The bottom opening of a motorcycle helmet ends in a bare plastic rim, 2.8 mm thick, which must be covered so that it neither chafes the neck nor scratches the table it stands on, through sweat, rain and sun. In side view (x rearward, z up from the table, in mm), the rim runs through about (-138, 3), (-80, 16), (-25, 15), (45, 9), (102, 3) and (137, 6.5); above it, the shell's outer face is sunk by 1.2 mm, up to a step through about (-99, 23.5), (-60, 28.5), (-23, 28) and (80, 32). A screw recess 5.8 mm across, centred at (-47, 23.7) in the left face, must be hidden, and 40,000 helmets are built a year.

The cover has to grip a curved rim all round and be soft on skin, so I make it one closed ring of moulded EPDM, glued on. Its section is a channel 3.0 mm wide inside, which leaves 0.1 mm for glue on each face of the 2.8 mm rim. The floor under the rim is 2.9 mm thick and takes the wear on the table. The inner lip is 1.5 mm thick and reaches 5 mm up behind the rim; rubber lets this undercut strip off the core.

The outer wall is 1.6 mm thick and stands 0.5 mm proud of the shell. Its top edge rises to about z = 28 past the screw, which hides it, then drops behind x = -20. The lowest 1.5 mm of the outside steps inward by 1.1 mm, and ten shallow grooves mark each side near the rear.

I keep that step below the channel's floor. A step 4.5 mm high would end 1.6 mm above the floor, and over that height it would leave only 0.5 mm of the outer wall, which could tear there when the ring is stripped off the core or pulled over the rim. At 1.5 mm the step ends 1.4 mm below the floor, so the rubber between step and channel is at least 1.4 mm thick.

The model, in FreeCAD:

```python
"""Bottom trim."""

import math
import FreeCAD as App
import Part
from FreeCAD import Vector

TILT = 20  # standing on its rim, the helmet leans back so far from the head's axis
GLUE = 0.1
SHELL = [  # the sides fall straight to the rim, so that one core draws out
    (-70, -136, -20, 136, 122.5, 0.56, 0.6), (-45, -154, -20, 135.7, 122.2, 0.44, 0.6), (-20, -166, -20, 135.4, 121.9, 0.34, 0.6),
    (5, -173, -20, 135.1, 121.6, 0.26, 0.6), (28, -175, -20, 134.8, 121.3, 0.23, 0.6), (55, -164, -20, 134.5, 120.9, 0.31, 0.6),
    (85, -156, -20, 134.1, 120.5, 0.39, 0.6), (115, -149, -20, 133.7, 120.1, 0.46, 0.6), (143, -144, -20, 133.4, 119.7, 0.51, 0.6),
    (168, -139, -20, 132, 115, 0.54, 0.6), (190, -130, -20, 126, 106, 0.55, 0.6), (209, -118, -20, 113, 92, 0.55, 0.6),
    (225, -102, -22, 86, 74, 0.55, 0.59), (237, -84, -25, 48, 53, 0.55, 0.58), (245, -63, -29, 8, 31, 0.55, 0.56), (247, -44, -32, -20, 10, 0.55, 0.55)]
WALL, STEP = 4, 1.2  # the shell's wall, and the depth of its recesses
LIP = 1.5  # of the rubber channels
SOLE = [(-175, 10, 1), (-155, 0, 25), (-138, 0, 60), (-108, 10, 90), (-80, 13, 90), (-25, 12, 200), (45, 6, 300), (102, 0, 100), (118, 0, 60), (137, 3.5, 40), (165, 12, 1)]
UNDER = [(260, 12, 1), (260, -150, 1), (-260, -150, 1), (-260, 10, 1)]
TRIM_SOLE, TRIM_SLOTS = 3, [(104 + 2.4 * k, 5.6 + 0.15 * k) for k in range(10)]
TRIM_TOP = [(-175, 10, 1), (-150, 12, 60), (-99, 23, 150), (-60, 28, 100), (-23, 27.5, 2), (-18, 21, 3), (80, 15, 300), (165, 11, 1)]


def outline(corners, grow=0.0):
    """The arcs (start, middle, end) at corners (x, z, radius), moved outward by grow."""
    points = [Vector(x, 160, z) for x, z, _ in corners]
    sides = list(zip(points, points[1:] + points[:1]))
    hand = math.copysign(1, sum(a.cross(b).y for a, b in sides))
    out = [(b - a).normalize().cross(Vector(0, hand, 0)) for a, b in sides]
    arcs = []
    for p, c, m, n in zip(points, corners, out[-1:] + out, out):
        convex = math.copysign(1, m.cross(n).y * hand)
        r = max(c[2] + convex * grow, min(c[2], 0.5))
        centre = p + (m + n) * ((grow - convex * r) / (1 + m.dot(n)))
        arcs.append([centre + way * (convex * r) for way in (m, (m + n).normalize(), n)])
    return arcs


def across(corners, grow=0.0):
    """A side outline drawn through the whole helmet."""
    arcs = outline(corners, grow)
    last = arcs[-1][2]
    edges = []
    for start, middle, end in arcs:
        edges.append(Part.LineSegment(last, start).toShape())
        edges.append(Part.Arc(start, middle, end).toShape())
        last = end
    return Part.Face(Part.Wire(edges)).extrude(Vector(0, -320, 0))


def between(rows, s):
    """The row at s, from 0 to 1, on a smooth curve along the rows."""
    k = min(max(int(s * (len(rows) - 1)), 0), len(rows) - 2)
    t = s * (len(rows) - 1) - k
    beyond = lambda a, b: [2 * u - v for u, v in zip(a, b)]
    near = [beyond(rows[0], rows[1]), *rows, beyond(rows[-1], rows[-2])][k:k + 4]
    weights = [(1 - t) ** 3, 3 * t ** 3 - 6 * t * t + 4, 3 * (t + t * t - t ** 3) + 1, t ** 3]
    return [sum(w * v for w, v in zip(weights, column)) / 6 for column in zip(*near)]


def on_section(row, turn):
    """A point of a row's section; turn runs from 0 on the left over the front, the right and the rear to 4."""
    z, front, mid, rear, half, nose, tail = row
    t = 1 - abs(turn % 2 - 1)
    end, flank, tip = (front, 0.55, nose) if turn % 4 < 2 else (rear, tail, tail)
    a, b, c, d = (1 - t) ** 3, 3 * t * (1 - t) ** 2, 3 * t * t * (1 - t), t ** 3
    return Vector(mid + (end - mid) * (b * flank + c + d), half * (a + b + c * tip) * (1 if 1 < turn % 4 < 3 else -1), z)


def spline(points, first, last):
    """The cubic spline through points at the parameters 0, 1, 2..., with first and last as its end derivatives."""
    n = len(points) - 1
    slopes = [first] + [Vector(0, 0, 0)] * (n - 1) + [last]
    for _ in range(40):  # settles on the slopes that keep the curvature continuous
        for k in range(1, n):
            slopes[k] = ((points[k + 1] - points[k - 1]) * 3 - slopes[k - 1] - slopes[k + 1]) * 0.25
    ahead = [p + v * (1 / 3) for p, v in zip(points, slopes)]
    behind = [p - v * (1 / 3) for p, v in zip(points, slopes)]
    poles = [points[0], ahead[0]] + [ahead[k] * 2 - behind[k + 1] for k in range(1, n)] + [behind[n], points[n]]
    curve = Part.BSplineCurve()
    curve.buildFromPolesMultsKnots(poles, [4] + [1] * (n - 1) + [4], [float(k) for k in range(n + 1)], False, 3)
    return curve.toShape()


def body(rows, out, count=30):
    """The loft through rows, with its skin moved outward by out."""
    wires = []
    for k in range(count + 1):
        under, row, over = (between(rows, (k + d) / count) for d in (-0.1, 0, 0.1))
        points = []
        for turn in (i / 8 for i in range(33)):
            normal = (on_section(over, turn) - on_section(under, turn)).cross(on_section(row, turn + 0.001) - on_section(row, turn - 0.001))
            points.append(on_section(row, turn) + normal.normalize() * out)
        if k in (0, count):
            points = [Vector(p.x, p.y, points[0].z) for p in points]
        halves = [(points[i:i + 17], Vector(points[i + 1].x - points[i].x, 0, 0)) for i in (0, 16)]
        wires.append(Part.Wire([spline(half, way, way * -1) for half, way in halves]))
    return Part.makeLoft(wires, True, False, False, 8)


def hull(out):
    """The helmet's body, its skin moved outward by out, leaning back as it stands."""
    return body(SHELL, out).rotated(Vector(0, 0, 0), Vector(0, 1, 0), TILT)


recess = (
    hull(GLUE - STEP)
    .cut(across(SOLE + UNDER, TRIM_SOLE - GLUE))
    .cut(hull(-WALL - GLUE).common(across(SOLE + UNDER, TRIM_SOLE + 5)))
)
slots = Part.makeCompound([
    Part.makeBox(1.2, 300, 2.6, Vector(x, -150, z)) for x, z in TRIM_SLOTS
]).cut(hull(-0.1))

trim = (
    hull(0.5)
    .common(across(TRIM_TOP + UNDER))
    .cut(across(SOLE + UNDER, 1.5).cut(hull(-0.6)))  # the step ends below the channel's floor, to leave the outer wall whole
    .cut(recess)
    .cut(across(SOLE + UNDER))
    .cut(hull(-WALL - GLUE - LIP))
    .cut(slots)
)

result = trim
Part.show(result)
```
